A gripper's finger consists of a turning flange, an upright pin and the arm between them, which is to be designed. Heights are from the flange's face.

1. Flange: 41.5 mm across, with a 15.97 spigot 3 high, four M6 threads 9.5 deep on a 34 mm circle at 45°, and a 5 mm dowel standing 6 high, 17 mm out toward the pin.
2. Pin: 106 mm from the flange's axis, 21.97 across, foot at height 15. An M8 screw comes down through it and reaches 12 below the foot.
3. Worst load: 511 N at the pin's tip, height 116, at 36° to the arm. The tip should give by no more than a few tenths.
4. A part of up to 5 kg may rest round the pin.
5. A fixed cover lies 1 mm below the flange's face. Closed, neighbouring pins come within 67 mm.
6. Need: 450 a year.

Stiffness decides here. The load's part along the arm bends it with 412 N x 107 mm = 44 N m. Just before the boss the section is 46 x 12.5 mm, and the bending stress only about 37 MPa. The bending moves the pin's tip by roughly 0.2 mm in steel; aluminium would treble that. So I mill the arm from C45 and blacken it.

The root is 54 wide and 15 thick, enough to sink the screw heads. Beyond the flange the underside rises by 2.5, which leaves 3.5 mm over the cover.

At the tip a boss, 44 across and 27 high, gives the pin a socket 12 deep, with its floor at 15. The M8 thread below it is 12.5 long. Round the pin a flat ledge 7.5 mm wide carries the part. Closed, two bosses still stand 23 mm apart.

Spigot recess and dowel hole are cut from the same side, so the arm's angle follows the shaft.

The part in CadQuery (millimetres):

```python
"""Arm. From the pivot along +X, with the face that bears on the flange at z = 0."""

import math
import cadquery as cq

LEAD, SMALL_LEAD = 0.5, 0.3  # lead-in chamfers of the two seats, and of the dowel hole
REAM_STOCK, REAM_ROOM = 0.2, 1  # a dowel hole's core is narrower and deeper by these
SLIP_FIT = 0.03
HEAD_SUNK = 0.4
SPIGOT_D = 16
SPIGOT_H = 3
FLANGE_PCD = 34
ARM_DOWEL_D = 5
ARM_DOWEL_DEPTH = 6.5
ARM_L, ROOT_R, TIP_R, ARM_T, BOSS_H = 106, 27, 22, 15, 27
ARM_ROUND, BOSS_ROUND, FADE_FROM, FADE_TO = 2, 3, 76, 100
PAD_L, PAD_RUN, PAD_H = 27, 18, 2.5
PIN_D = 22
SOCKET = 12
PIN_M = 8
THREAD = {3: (0.5, 3.4, 5.5, 2.5), 4: (0.7, 4.5, 7, 3), 5: (0.8, 5.5, 8.5, 4), 6: (1, 6.6, 10, 5), 8: (1.25, 9, 13, 6), 10: (1.5, 11, 16, 8), 12: (1.75, 13.5, 18, 10)}
COUNTERBORE = {5: 9.5, 6: 11}


def polar(radius, angle):
    return radius * math.cos(math.radians(angle)), radius * math.sin(math.radians(angle))


FLANGE_SCREWS = [polar(FLANGE_PCD / 2, 45 + 90 * k) for k in range(4)]
ARM_DOWEL = (FLANGE_PCD / 2, 0)


def point_length(d):
    """The cone of a 118 degree drill."""
    return d / 2 / math.tan(math.radians(59))


def dowel_hole(d, depth):
    """A reamed blind hole over its core hole."""
    core, drilled = round(d - REAM_STOCK, 1), depth + REAM_ROOM
    profile = [(0, 0), (d / 2 + SMALL_LEAD, 0), (d / 2, SMALL_LEAD), (d / 2, depth), (core / 2, depth), (core / 2, drilled), (0, drilled + point_length(core))]
    return cq.Workplane("XZ").polyline(profile).close().revolve(360, (0, 0), (0, 1))


def arm_outline():
    lean = math.degrees(math.asin((ROOT_R - TIP_R) / ARM_L))
    (rx, ry), (tx, ty) = polar(ROOT_R, 90 - lean), polar(TIP_R, 90 - lean)
    return (
        cq.Workplane("XY")
        .moveTo(rx, ry)
        .threePointArc((-ROOT_R, 0), (rx, -ry))
        .lineTo(ARM_L + tx, -ty)
        .threePointArc((ARM_L + TIP_R, 0), (ARM_L + tx, ty))
        .close()
    )


def arm_round_path():
    """The edge that the arm's top is rounded along. It leaves the flanks before the boss, so the round fades out."""
    lean = math.asin((ROOT_R - TIP_R) / ARM_L)
    flank = lambda x: (ROOT_R - x * math.sin(lean)) / math.cos(lean)
    start = ROOT_R * math.sin(lean)
    side = [(start, flank(start)), (FADE_FROM, flank(FADE_FROM)), (FADE_TO, flank(FADE_TO) + 1.5 * ARM_ROUND), (ARM_L + 2 * TIP_R, ROOT_R)]
    return (
        cq.Workplane("XY")
        .moveTo(*side[0])
        .threePointArc((-ROOT_R, 0), (start, -flank(start)))
        .polyline([(x, -y) for x, y in side[1:]] + side[:0:-1], includeCurrent=True)
        .close()
    )


boss = (
    cq.Workplane("XY")
    .circle(TIP_R)
    .extrude(BOSS_H - ARM_T)
    .faces(">Z")
    .edges()
    .fillet(BOSS_ROUND)
    .rotate((0, 0, 0), (0, 0, 1), 180)
    .translate((ARM_L, 0, ARM_T))
)
relief = (
    cq.Workplane("XZ")
    .polyline([(PAD_L, 0), (ARM_L + ROOT_R, 0), (ARM_L + ROOT_R, PAD_H), (PAD_L + PAD_RUN, PAD_H)])
    .close()
    .extrude(ROOT_R, both=True)
)
arm = (
    arm_round_path()
    .extrude(ARM_T)
    .faces(">Z")
    .edges()
    .fillet(ARM_ROUND)
    .intersect(arm_outline().extrude(ARM_T))
    .union(boss)
    .cut(relief)
)
arm = (
    arm.copyWorkplane(cq.Workplane("XY", origin=(0, 0, ARM_T)))
    .pushPoints(FLANGE_SCREWS)
    .cboreHole(THREAD[6][1], COUNTERBORE[6], 6 + HEAD_SUNK)
)

# Pin socket, flange recess and dowel hole
arm = (
    arm.copyWorkplane(cq.Workplane("XY", origin=(ARM_L, 0, BOSS_H)))
    .cboreHole(PIN_M, PIN_D, SOCKET)
    .faces(">Z")
    .edges(cq.selectors.RadiusNthSelector(0))
    .chamfer(LEAD)
)
arm = (
    arm.cut(cq.Workplane("XY").circle(SPIGOT_D / 2).extrude(SPIGOT_H + LEAD))
    .faces("<Z")
    .edges(cq.selectors.RadiusNthSelector(1))  # the screw holes are smaller
    .chamfer(LEAD)
)
arm = arm.cut(dowel_hole(ARM_DOWEL_D + SLIP_FIT, ARM_DOWEL_DEPTH).translate((*ARM_DOWEL, 0)))

result = arm
```
